In a drone's rotor head, a short rod passes the swashplate's tilt to the hub once every turn, at up to 2,750 rpm. Your piece is its upper end. It pivots on a 3 mm shoulder, 4 mm long between the hub's arm and a screw head, in a polymer bush 4.5 mm outside and 3 long. The lower end is a bought ball link whose ball centre is 12 mm from its end face, on an M2 threaded rod 12 mm long that enters it by up to 6.6 mm. Pivot and ball must be 24 mm apart, adjustable by a millimetre either way for blade tracking. With both servos stalled, the rod sees 65 N in push or pull. We use 400 a year.

Length accuracy and a small eye matter more here than strength. I mill it flat from 7075-T6, ream the eye and tap the end.

- Thickness: 3.9 mm, which leaves 0.1 mm of end play on the 4 mm shoulder.
- Eye: 7 mm across round the 4.5 mm bush. The section beside the bush is 2.5 x 3.9 = 9.8 mm², so 65 N gives under 7 MPa.
- Length: 11 mm from the eye's centre to the end. With the ball link's 12 mm, that leaves a 1 mm gap at the nominal 24. With the rod screwed home in this piece, the ball link can be screwed in until the gap closes, or out by as much.
- Shank: 4 mm wide, which leaves about 1 mm round the M2 thread. The thread is 6 mm deep, and its drill stops 1.5 mm short of the bush.
- Radii of 2.2 mm blend eye and shank, so one cutter runs round the outline.

CAD program (CadQuery, mm):

```python
"""Pitch link."""

import cadquery as cq

SWASH_Z = 313
LOWER_HUB_Z = 337
PITCH = {2: 0.4, 2.5: 0.45, 3: 0.5}
CUTTER_R = 2.2  # inside corners of milled pieces
BALL_LINK_L = 12
LINK_L = LOWER_HUB_Z - SWASH_Z  # from the pivot to the ball's centre
LINK_T = 3.9
LINK_EYE_R = 3.5
LINK_BUSH = (4.5, 3)
PITCH_LINK_L = LINK_L - BALL_LINK_L - 1  # the ball link is set on its rod, a millimetre either way
LINK_TAP = (2, 6)

link = (
    cq.Workplane("XY")
    .circle(LINK_EYE_R)
    .extrude(LINK_T / 2, both=True)
    .union(cq.Workplane("XY").box(PITCH_LINK_L, 4, LINK_T, centered=(False, True, True)))
    .edges("|Z")
    .edges("<X")
    .fillet(CUTTER_R)
)
link = link.faces(">Z").workplane(origin=(0, 0, 0)).hole(LINK_BUSH[0])

# Threads are plain at the major diameter; under a blind one the tap drill runs on three pitches.
d, depth = LINK_TAP
link = (
    link.faces(">X")
    .workplane(origin=(PITCH_LINK_L, 0, 0))
    .cboreHole(d - PITCH[d], d, depth, depth + 3 * PITCH[d])
)

result = link
```
